Please design the rear wall of a bench machine's welded sheet cabinet. It fills a space 476 wide and 274 high between the side walls, top and floor flanges, and is welded to them. Seen from behind, measure from the middle of its lower edge.

A wired electrics tray slides in through it, taking up −150 to 214 across and 17 to 210 up; leave hand room above for plugs. A cover, 408 × 258 and centred at 32/130, closes the opening. Its six M4 screws sit 196 either side of that centre, at its height and 105 above and below. They are driven from outside, with no access behind.

A snap-in mains inlet at −200/133 needs 27.5 × 20 in 2 mm sheet. Two M4 earth studs go at −200/203 and −185/243 and must touch bare metal. Dry workshop; 150 a year.

The inlet snaps into 2 mm sheet, so that settles the thickness. DC01 welds well to the rest of the cabinet. Everything here is a hole in a flat blank, so one laser program cuts it all, with no tooling to pay for.

The opening is 372 × 232 with 4 mm corners. It clears the tray by 4 mm on each side and leaves 36 above it for a hand. It is set off centre, as the tray is, which keeps a strip 84 wide on the left for the inlet and both earth studs. The strip on the right is only 20 wide, just enough for the cover's screws.

Those screws can't have loose nuts behind them, so their six holes are 5.4 for M4 clinch nuts. The earth studs get plain 4.5 holes. The wall is powder coated after welding, with the two stud seats masked and the threads of the six clinch nuts plugged.

CAD program (CadQuery, mm):

```python
"""Back, seen from behind.

y counts from 17 below the wall's lower edge, and z = 0 is the outer face. INLET and BACK_STUDS give x to the left of the middle.
"""

import cadquery as cq

CLEAR = {3: 3.4, 4: 4.5, 5: 5.5, 6: 6.6, 8: 9}  # ISO 273
CLINCH = {4: (5.4, 7.9), 5: (6.4, 8.7)}  # hole, body
WIDTH = 480
SHEET = 2
BOTTOM_Z = 17
TOP_Z = 293
HATCH = (372, 232)
HATCH_AT = (32, 147)
HATCH_SCREWS = [(x, z) for x in (-196, 196) for z in (-105, 0, 105)]
INLET = (200, 150)  # x, z of the mains inlet
BACK_STUDS = [(200, 220), (185, 260)]
INLET_CUT = (27.5, 20)

hatch = (
    cq.Workplane("XY")
    .box(*HATCH, SHEET, centered=(True, True, False))
    .edges("|Z")
    .fillet(4)
    .translate((*HATCH_AT, -SHEET))
)

result = (
    cq.Workplane("XY")
    .box(WIDTH - 2 * SHEET, TOP_Z - SHEET - BOTTOM_Z, SHEET, centered=(True, False, False))
    .translate((0, BOTTOM_Z, -SHEET))
    .cut(hatch)
    .pushPoints([(-INLET[0], INLET[1])])
    .rect(*INLET_CUT)  # IEC 60320 C14
    .cutBlind(-SHEET)
    .pushPoints([(HATCH_AT[0] + x, HATCH_AT[1] + z) for x, z in HATCH_SCREWS])
    .hole(CLINCH[4][0])
    .pushPoints([(-x, z) for x, z in BACK_STUDS])
    .hole(CLEAR[4])
)
```
